- Covers an air hose and a power cable, each 10 mm thick, on their way down the side of a steel column in a workshop.
- The lines enter from above at 2,650 mm or higher over the floor, and leave below at 620 mm or lower. The column ends at 2,730 mm.
- Seven lugs stand out from the column's side, the lowest at 660 mm, then every 330 mm. Each has an M6 thread, 30 mm from the column's face, that points to the front.
- Loads: its own weight and knocks from passing trolleys.
- The lines must be replaceable without taking the duct down.
- Twenty are needed each year.

Stock square tube does this job with one saw cut and some drilling: 50 x 50 x 2 mm in S235, 2,100 mm long. It stands from 600 to 2,700 mm above the floor, so it covers both line ends. Both ends stay open, and the 46 mm inside lets a new hose be drawn past the old one.

Centred on the lugs' threads, the tube keeps 5 mm from the column's face.

At each of the seven levels a 6.6 mm hole passes through the back wall, with a 12 mm hole opposite in the front. The screw's head goes in through the front hole and clamps only the back wall. A screw through both walls would squeeze the tube and stand across the path of the lines.

CAD program (build123d, mm):

```python
"""Duct, upright along z: z = 0 is its lower end, 600 mm above the floor, and its front faces -Y."""

from build123d import *

Y = Vector(0, 1, 0)
UP = (Align.CENTER, Align.CENTER, Align.MIN)
CLEAR = {3: 3.4, 4: 4.5, 5: 5.5, 6: 6.6, 8: 9, 10: 11, 12: 13.5, 16: 17.5, 20: 22}  # ISO 273 medium


def drilled(at, along, d, depth, **more):
    return dict(at=tuple(at), along=tuple(along), d=d, depth=depth, **more)


DUCT = 50
DUCT_WALL = 2
DUCT_L = 2100
LUG_PITCH = 330
LUG_FIRST = 60
LUG_LEVELS = [LUG_FIRST + k * LUG_PITCH for k in range(7)]
DUCT_HOLES = [drilled((0, -DUCT / 2, z), Y, d, depth) for d, depth in ((CLEAR[6], DUCT + 3), (12, 8)) for z in LUG_LEVELS]  # the heads pass through the front


def drill(holes):
    """Drills, reams, taps and countersinks the piece in hand; a hole's depth is that of its full diameter."""
    for h in holes:
        with Locations(Plane(h["at"], z_dir=h["along"])):
            Cylinder(h.get("ream", h["d"]) / 2, h["depth"], align=UP, mode=Mode.SUBTRACT)
            with Locations((0, 0, h["depth"])):
                Cone(h["d"] / 2, 0, 0.3 * h["d"], align=UP, mode=Mode.SUBTRACT)
            if "tap" in h:
                Cylinder(h["tap"] / 2, h["tap_depth"], align=UP, mode=Mode.SUBTRACT)
            if "countersink" in h:
                Cone(h["countersink"] / 2, 0, h["countersink"] / 2, align=UP, mode=Mode.SUBTRACT)


def box_section(w, h, wall, plane=Plane.XY):
    """EN 10219 hollow section, with corners of twice the wall."""
    with BuildSketch(plane) as section:
        RectangleRounded(w, h, 2 * wall)
        RectangleRounded(w - 2 * wall, h - 2 * wall, wall, mode=Mode.SUBTRACT)
    return section.sketch


with BuildPart() as duct:
    extrude(box_section(DUCT, DUCT, DUCT_WALL), DUCT_L)
    drill(DUCT_HOLES)

result = duct.part
```
